Needed: the outer skin of a child's balance bike saddle, 20,000 a year.

- It wraps a foam cushion about 195 mm long and 125 wide. The dip where the child sits is 28 mm above the lowest point of the underside. The underside is curved to R290 along its length.
- Under the foam lies a 6 mm plywood board whose edge is 5 mm inside the skin's outline. The skin is fixed to this board from below.
- A wooden tail is screwed up against the underside, 63 mm behind the saddle's lowest point and 28 mm ahead of its rear edge, with two M5 screws 36 mm apart. Its top face lies 1 mm below the board and must bed firmly.
- The post, 18 mm wide, is glued to the middle of the board, which must stay bare there.
- It sees rain, sun, wet clothes and wiping, and a child sliding on and off.

Rain and wiping call for a closed surface, and the double curve of the cushion for something that stretches. Soft vinyl on a knitted backing, 1 mm thick, does both. It is warmed, drawn over a former and trimmed, so the sides lean in by 3 degrees to come off the tool. The upper edge is rounded to 10 mm, which spares the child's thighs.

The hem folds 16 mm under the saddle. The board starts 5 mm in, so 11 mm of hem lies on wood: enough for a row of staples down its middle with 5.5 mm of cloth beyond them.

That hem would end short of the tail's screws and leave the tail over a 1 mm gap. So at the rear a tongue 56 mm wide reaches 38 mm in, 10 mm past the screws, with two 5.5 mm holes for them. The tail beds on the tongue and clamps it.

The part in CadQuery (millimetres):

```python
"""Saddle cover. Vinyl cloth. Its hem has a tongue at the rear, where the tail is screwed against it."""

from math import radians, tan
import cadquery as cq

BELLY_R = 290
SADDLE = [(-106, 0, 0), (-106, 27, 25), (-40, 31, 90), (25, 65, 70), (91, 58, 42), (91, 0, 0)]  # place along the saddle, half width, corner radius
PAD_LOW, PAD_SWEEP, PAD_CROWN, PAD_R, PAD_UNDER_R, PAD_DRAFT = (45, 28), 1400, 400, 10, 4, 3
COVER_T = 1
HEM = 16
HEM_REAR = 38
TONGUE_W = 56
TAIL_TOUCH = 12.5
TAIL_SCREWS = (-18, 18)
TAIL_HOLE = 5.5


def saddle_outline(inset):
    """The saddle's rounded outline, inset and ready to extrude."""
    half = SADDLE[1:-1]
    points = [(x, -y) for x, y, r in half] + [(x, y) for x, y, r in reversed(half)]
    face = cq.Face.makeFromWires(cq.Workplane("XY").polyline(points).close().val())
    for x, y, r in half:
        corners = [v for v in face.Vertices() if abs(v.X - x) < 1e-4 and abs(abs(v.Y) - y) < 1e-4]
        face = face.fillet2D(r, corners)
    return cq.Workplane("XY").add(face.outerWire()).toPending().offset2D(-inset)


def belly(depth):
    """All that lies more than depth above the saddle's underside."""
    return cq.Workplane("XZ", origin=(0, 100, BELLY_R)).circle(BELLY_R - depth).extrude(200)


def crown(inset, skirt=10):
    """The cushion's top and sides, inset from the cover's outside, down to skirt under its lowest point."""
    top = cq.Solid.makeTorus(
        PAD_SWEEP + PAD_CROWN,
        PAD_CROWN - inset,
        cq.Vector(PAD_LOW[0], 0, PAD_LOW[1] + PAD_SWEEP),
        cq.Vector(0, -1, 0),
    )
    return (
        saddle_outline(inset - (skirt + PAD_LOW[1] / 2) * tan(radians(PAD_DRAFT)))
        .extrude(60 + skirt, taper=PAD_DRAFT)
        .translate((0, 0, -skirt))
        .intersect(cq.Workplane(obj=top))
        .faces("%TORUS")
        .edges()
        .fillet(PAD_R - inset)
    )


def pad(inset):
    return (
        crown(inset)
        .intersect(belly(inset))
        .faces("%CYLINDER")
        .edges()
        .fillet(PAD_UNDER_R - inset)
    )


def below(inset, depth):
    """The room under the saddle, within an inset outline and up to depth above its underside."""
    return saddle_outline(inset).extrude(120).translate((0, 0, -60)).cut(belly(depth))


def tongue():
    """The room about the hem's rear tongue."""
    return cq.Workplane("XY", origin=(SADDLE[-1][0], 0, 0)).box(2 * HEM_REAR, TONGUE_W, 100)


opening = below(HEM, 2 * COVER_T).cut(tongue())

# square to the saddle's underside
tail_holes = (
    cq.Workplane("XY", origin=(0, 0, BELLY_R))
    .transformed(rotate=(0, -TAIL_TOUCH, 0))
    .transformed(offset=(0, 0, 2 * COVER_T - BELLY_R))
    .pushPoints([(0, y) for y in TAIL_SCREWS])
    .circle(TAIL_HOLE / 2)
    .extrude(-3 * COVER_T)
)

result = pad(0).cut(pad(COVER_T)).cut(opening).cut(tail_holes)
```
